A spraying drone's 5 litre plastic tank hangs between four legs. This lug joins tank to leg at two of the corners. It also steadies the leg.

Datum: z = 0 at the tank's flat underside; x outward along the arm from its fold pin; y sideways from the arm's middle plane.
- Tank: two M5 threads from below at x = -122 and -98, y = 20, in steel inserts 16 mm across and flush with the underside. The moulded tank's shrinkage shifts them by up to 2 mm in any direction. Washers are 15 mm across.
- Leg: upright flat face at y = 6, with two M4 threads at x = -59 and -48.5, z = -9. From x = -41 outward the leg is thicker and reaches y = 10, so the lug must end short of that.
- Load: a quarter of the full tank, about 15 N, several times that at touchdown; and up to 190 N sideways at the leg's bolts when the drone lands drifting.
- Pesticide spills.
- 400 a year.

The two faces to be joined are square to each other, so the lug is an angle. I cut it by laser from 2.5 mm 5052 aluminium, bend it once with a 2.5 mm inner radius, drill the M4 holes, and powder coat it. The M4 holes start 1.75 mm from the bend, where twice the thickness, 5 mm, is usual; cut before bending, they would be pulled out of shape. The tank's wide holes start 4.25 mm from it, and can stretch a little without harm.

The bend runs the full 87.5 mm, so no part of the lug is a single flat strip. The upright web is 12 mm deep at the tank and 14 mm at the leg, round the M4 holes. The level flange reaches y = 30 at the tank and narrows to y = 22 at the leg.

The tank's holes are 9.5 mm, which gives an M5 screw 2.25 mm of float each way. The drifting landing bends the flange at the hole nearer the leg with 190 N × 44 mm = 8.4 N m. Taking the flange alone, less the hole, that is about 44 MPa against a yield of 193.

The part in CadQuery (millimetres):

```python
"""Tank lug. An angle of full section from the tank's two screws to the two on a leg's gusset; x and y are as on the leg, and z = 0 is the tank's underside."""

import cadquery as cq

M4_CLEAR = 4.5
GUSSET, GUSSET_HALF = ((-38, 210), (-38, 252), (-52, 249), (-64, 236), (-64, 218), (-61.5, 215.5), (-45, 215.5)), 6
LUG_BOLT_X, LUG_BOLT_Z = (-59, -48.5), 220
TANK_Z = 229
TANK_LUG_T, TANK_LUG_ENDS, TANK_LUG_WEB, TANK_LUG_EDGE = 2.5, (-130, -42.5), (12, 14), (30, 22)  # the web's depth and the flange's edge at each end
TANK_LUG_X = (-122, -98)
TANK_LUG_Y = 20
TANK_LUG_HOLE = 9.5

LUG_BOLTS = [(x, LUG_BOLT_Z) for x in LUG_BOLT_X]


def tank_lug_web():
    """The lug's upright web, up to where its bend begins."""
    (start, end), (shallow, deep), bend, step = TANK_LUG_ENDS, TANK_LUG_WEB, -2 * TANK_LUG_T, GUSSET[3][0]
    corners = [(start, -shallow, 2), (step - 12, -shallow, 30), (step, -deep, 30), (end, -deep, 2)]
    web = (
        cq.Workplane("XZ", origin=(0, GUSSET_HALF, 0))
        .polyline([(start, bend), *[(x, z) for x, z, _ in corners], (end, bend)])
        .close()
        .extrude(-TANK_LUG_T)
    )
    for x, z, radius in corners:
        web = web.edges(cq.selectors.NearestToPointSelector((x, GUSSET_HALF + TANK_LUG_T / 2, z))).fillet(radius)
    return web


def tank_lug_flange():
    """The lug's level flange, from where its bend ends. The wide holes take up the tank's shrinkage, 2.25 each way."""
    (start, end), (wide, narrow), bend = TANK_LUG_ENDS, TANK_LUG_EDGE, GUSSET_HALF + 2 * TANK_LUG_T
    corners = [(end, narrow, 3), (TANK_LUG_X[1] + 15, wide, 30), (start, wide, 6)]
    flange = (
        cq.Workplane("XY")
        .polyline([(start, bend), (end, bend), *[(x, y) for x, y, _ in corners]])
        .close()
        .pushPoints([(x, TANK_LUG_Y) for x in TANK_LUG_X])
        .circle(TANK_LUG_HOLE / 2)
        .extrude(-TANK_LUG_T)
    )
    for x, y, radius in corners:
        flange = flange.edges(cq.selectors.NearestToPointSelector((x, y, -TANK_LUG_T / 2))).fillet(radius)
    return flange


t, (start, end), y = TANK_LUG_T, TANK_LUG_ENDS, GUSSET_HALF
bend = (
    cq.Workplane("YZ", origin=(start, 0, 0))
    .moveTo(y, -2.5 * t)
    .lineTo(y + t, -2.5 * t)
    .lineTo(y + t, -2 * t)
    .tangentArcPoint((y + 2 * t, -t), relative=False)
    .lineTo(y + 2.5 * t, -t)
    .lineTo(y + 2.5 * t, 0)
    .lineTo(y + 2 * t, 0)
    .tangentArcPoint((y, -2 * t), relative=False)
    .close()
    .extrude(end - start)
)
bolts = (
    cq.Workplane("XZ")
    .pushPoints([(x, z - TANK_Z) for x, z in LUG_BOLTS])
    .circle(M4_CLEAR / 2)
    .extrude(60, both=True)
)

result = tank_lug_web().union(tank_lug_flange()).union(bend).cut(bolts)
```
